- One of two level steering blades at the bow of an underwater vehicle; both turn together on one shaft. 10 a year.
- Must give at least 6 N of lift at 2 m/s when turned 25°. Stops act at 28°. The pair's servo gives the shaft 0.5 N m.
- Datum: hull axis, measured outward along the shaft. The shaft is 5.97 mm, ends at 62, and has 2 mm cross holes at 49 and 57, square to the blade. A bush flange, 12 mm across, has its outer face at 34.5.
- The hull beside the root is round: 38 mm radius from 27 mm behind the shaft aft, narrowing to 32 at 21.5 mm ahead of it. The corner between the two is rounded at 400 mm radius, which takes about 0.8 mm off the hull there.
- A transit box leaves 175 mm from the hull axis.
- Fresh and sea water; must be replaceable on the dock.

A blade 56 mm in chord that reaches 103 mm from the hull axis has about 0.0038 m² outside the hull. At 2 kPa and a lift coefficient near 1 that is 7.6 N, above the 6 N asked.

The shaft lies 14 mm behind the leading edge, at quarter chord, where the lift has little lever on the servo. The section is symmetric, since it works both ways, and 10 mm thick, which leaves about 2 mm of nylon on each side of the shaft. The trailing edge is a blunt 1 mm, so that it prints and survives handling.

The root follows the hull with a 1.3 mm gap. As the blade turns, this widens toward both edges; just behind the shaft, where the hull grows aft, it narrows to about 1.15 mm at the stops, which still clears. A round boss runs against the bush with 0.3 mm of play. Two cross pins hold it and can be driven out on the dock.

This shape in tens suits sintered PA12, with the socket reamed and the skin sealed.

The part in CadQuery (millimetres):

```python
"""Bow plane."""

import cadquery as cq

FORE_SEAM_X = 842
NOSE_X = 980
PLANE_X = 957
LEAD_IN = 0.5
HULL_R = 38
PRY_W = 1.5
BOW_L, BOW_KNEE, BOW_BLEND, NOSE_R = NOSE_X - FORE_SEAM_X, 88, 400, 32
PLANE_SEAT = 33.5
BUSH_BORE, BUSH_FLANGE, BUSH_LIP = 6, 12, 1
CHORD, THICK, AHEAD = 56, 10, 14  # ahead: the leading edge from the shaft
TIP, SOCKET = 103, 64  # seat, tip, socket: from the hull axis
TRAILING_EDGE = 1
ROOT_GAP = 1.3
CROSS_PIN_D = 2
CROSS_PINS = (7, 15)
END_PLAY = 0.3


def foil(chord, thick, ahead, z):
    """A symmetric NACA four-digit section with a blunt trailing edge; its leading edge lies at x = ahead."""
    shape = lambda u: 5 * (0.2969 * u**0.5 - 0.126 * u - 0.3516 * u**2 + 0.2843 * u**3 - 0.1036 * u**4)
    side = [(ahead - chord * u, (thick - 0.3 * TRAILING_EDGE) * shape(u) + u * TRAILING_EDGE / 2) for u in (1, 0.75, 0.5, 0.3, 0.15, 0.06, 0.015)]
    skin = [*[(x, -y) for x, y in side], (ahead, 0), *side[::-1]]
    return cq.Workplane("XY", origin=(0, 0, z)).spline(skin).close()


hull_x = PLANE_X - FORE_SEAM_X

boss = PLANE_SEAT + BUSH_LIP + END_PLAY
blade = foil(CHORD, THICK, AHEAD, PLANE_SEAT - 5).extrude(TIP - PLANE_SEAT + 5)

skin = (
    cq.Workplane("XZ", origin=(-hull_x, 0, ROOT_GAP))
    .polyline([(PRY_W, 0), (PRY_W, HULL_R), (BOW_KNEE, HULL_R), (BOW_L - PRY_W, NOSE_R), (BOW_L - PRY_W, 0)])
    .close()
    .extrude(THICK, both=True)
    .edges("|Y")
    .edges(cq.selectors.NearestToPointSelector((BOW_KNEE - hull_x, 0, HULL_R + ROOT_GAP)))
    .fillet(BOW_BLEND)
)
blade = blade.cut(skin)

at_boss = cq.Workplane("XY", origin=(0, 0, boss))
blade = blade.cut(at_boss.circle(BUSH_FLANGE / 2 + 0.5).extrude(-6))
blade = blade.union(at_boss.circle(THICK / 2 - 0.4).extrude(6))

bore_r = BUSH_BORE / 2
bore = (
    cq.Workplane("XZ")
    .polyline([(0, boss), (bore_r + LEAD_IN, boss), (bore_r, boss + LEAD_IN), (bore_r, SOCKET), (0, SOCKET)])
    .close()
    .revolve(360, (0, 0, 0), (0, 1, 0))
)
blade = blade.cut(bore)

pins = (
    cq.Workplane("XZ")
    .pushPoints([(0, SOCKET - back) for back in CROSS_PINS])
    .circle(CROSS_PIN_D / 2)
    .extrude(THICK, both=True)
)
result = blade.cut(pins)
```
